- Job: hold a hollow rubber finger in its holder, seal it, and bring its air in. Datum: the flat roof of the holder's pocket, heights positive upward.
- Rubber root: bore 16 × 38.4 mm with R3.5 corners. At its top an inward lip, 4 mm thick, leaves an opening of 12.4 × 35.8 mm. The plug goes in through that opening. Fitted, the lip must be 3.2 mm thick, whatever the screw torque.
- Roof: a Ø10.2 hole on the axis, and two M3 screws at ±15 mm that reach 5.5 mm below the datum.
- Air fitting: M5, 4.5 mm of thread, with an O-ring 5 × 1 mm under its shoulder, which stands 10 mm above the datum.
- Air from −60 to +100 kPa. The root must not collapse under vacuum.
- Pressure pulls the finger off with about 60 N.
- 2,000 a year.

A lip that must be squeezed the same every time needs a hard stop. Two Ø5.5 stops rise 3.2 mm from the plug's shoulder and meet the roof; more torque then changes nothing. The M3 threads run down through the stops and end blind in the body, so they can't leak.

The body is 16.2 × 38.6 × 10 mm, 0.1 mm a side larger than the bore. It stays put during assembly and keeps the root open under vacuum. Its nose tapers at 30° to 12.2 × 34.6 mm, just smaller than the lip's opening, so it starts freely and then spreads the rubber.

A Ø10 neck carries the M5 port up to the fitting. The O-ring lies in a recess 0.8 mm deep, which squeezes its 1 mm cord by 20 %. A Ø4.2 bore leads down to a hollow in the nose. All this is milled from two sides in 6061-T6.

CAD program (FreeCAD, mm):

```python
"""Ported plug. Lies in the cuff, under the lip, and keeps it open under vacuum. Two stops meet the block's roof and so set the lip's squeeze;
the screws pass through them and end blind in the plug's body. The neck brings the air port up through the roof.
z = 0 is the underside of the block (the holder), 14 mm below the datum, its pocket's roof."""

import math
import FreeCAD as App
import Part
from FreeCAD import Vector


def inset(outline, by):
    """A rounded rectangle (thick, wide, radius), smaller all round."""
    return outline[0] - 2 * by, outline[1] - 2 * by, outline[2] - by


EDGE = 0.3  # broken edges and small lead-ins
LEAD = 0.5  # lead-in of spigots and bores
M3 = 3
BLOCK_H = 25.5
CUFF_BORE = (16, 38.4, 3.5)
POCKET_H = 14
LIP_FITTED = 3.2
LIP_Z = POCKET_H - LIP_FITTED
PLUG, PLUG_H = inset(CUFF_BORE, -0.1), 10  # tight enough to stay in the cuff
NOSE_LEAD, NOSE_ANGLE = 2, 30  # the plug's nose is smaller than the throat, and spreads the lip
NOSE_HOLLOW, NOSE_HOLLOW_DEEP = (9, 22, 3.5), 6
NECK_D = 10
STOP_D = 5.5
PLUG_SCREW_Y = 15
PLUG_THREAD = 6.5
KEY_SUNK = 1.5
KEY_Z = BLOCK_H - KEY_SUNK
PORT_D, PORT_THREAD, PORT_BORE = 5, 6, 4.2  # M5 air port
SEAL_SEAT_D = 7.6
SEAL_SEAT = 0.8


def rounded_rectangle(outline, z):
    """The wire of a rounded rectangle (thick, wide, radius) at height z."""
    thick, wide, r = outline
    x, y = thick / 2 - r, wide / 2 - r
    up = Vector(0, 0, 1)
    return Part.Wire([
        Part.makeCircle(r, Vector(x, y, z), up, 0, 90),
        Part.makeLine(Vector(x, y + r, z), Vector(-x, y + r, z)),
        Part.makeCircle(r, Vector(-x, y, z), up, 90, 180),
        Part.makeLine(Vector(-x - r, y, z), Vector(-x - r, -y, z)),
        Part.makeCircle(r, Vector(-x, -y, z), up, 180, 270),
        Part.makeLine(Vector(-x, -y - r, z), Vector(x, -y - r, z)),
        Part.makeCircle(r, Vector(x, -y, z), up, 270, 360),
        Part.makeLine(Vector(x + r, -y, z), Vector(x + r, y, z)),
    ])


def pair(y, z=0):
    return [Vector(0, -y, z), Vector(0, y, z)]


# body, with the nose's slope below and the lead-in above
nose_z = LIP_Z - PLUG_H
plug = Part.makeLoft([
    rounded_rectangle(inset(PLUG, NOSE_LEAD), nose_z),
    rounded_rectangle(PLUG, nose_z + NOSE_LEAD / math.tan(math.radians(NOSE_ANGLE))),
    rounded_rectangle(PLUG, LIP_Z - LEAD),
    rounded_rectangle(inset(PLUG, LEAD), LIP_Z),
], True, True)

hollow = Part.Face(rounded_rectangle(NOSE_HOLLOW, nose_z)).extrude(Vector(0, 0, NOSE_HOLLOW_DEEP))
plug = plug.cut(hollow)

# stops and neck
stops = [Part.makeCylinder(STOP_D / 2, LIP_FITTED, p) for p in pair(PLUG_SCREW_Y, LIP_Z)]
neck = Part.makeCylinder(NECK_D / 2, KEY_Z - LIP_Z, Vector(0, 0, LIP_Z))
neck = neck.makeChamfer(EDGE, [e for e in neck.Edges if e.BoundBox.ZMin > KEY_Z - 0.01])
plug = plug.multiFuse(stops + [neck]).removeSplitter()

# air port, with its seal's seat
plug = plug.cut(Part.makeCylinder(SEAL_SEAT_D / 2, SEAL_SEAT, Vector(0, 0, KEY_Z - SEAL_SEAT)))
plug = plug.cut(Part.makeCylinder(PORT_D / 2, PORT_THREAD, Vector(0, 0, KEY_Z - PORT_THREAD)))
plug = plug.cut(Part.makeCylinder(PORT_BORE / 2, KEY_Z))

# screw holes
for p in pair(PLUG_SCREW_Y, POCKET_H - PLUG_THREAD):
    plug = plug.cut(Part.makeCylinder(M3 / 2, PLUG_THREAD, p))

result = plug.removeSplitter()
Part.show(result)
```
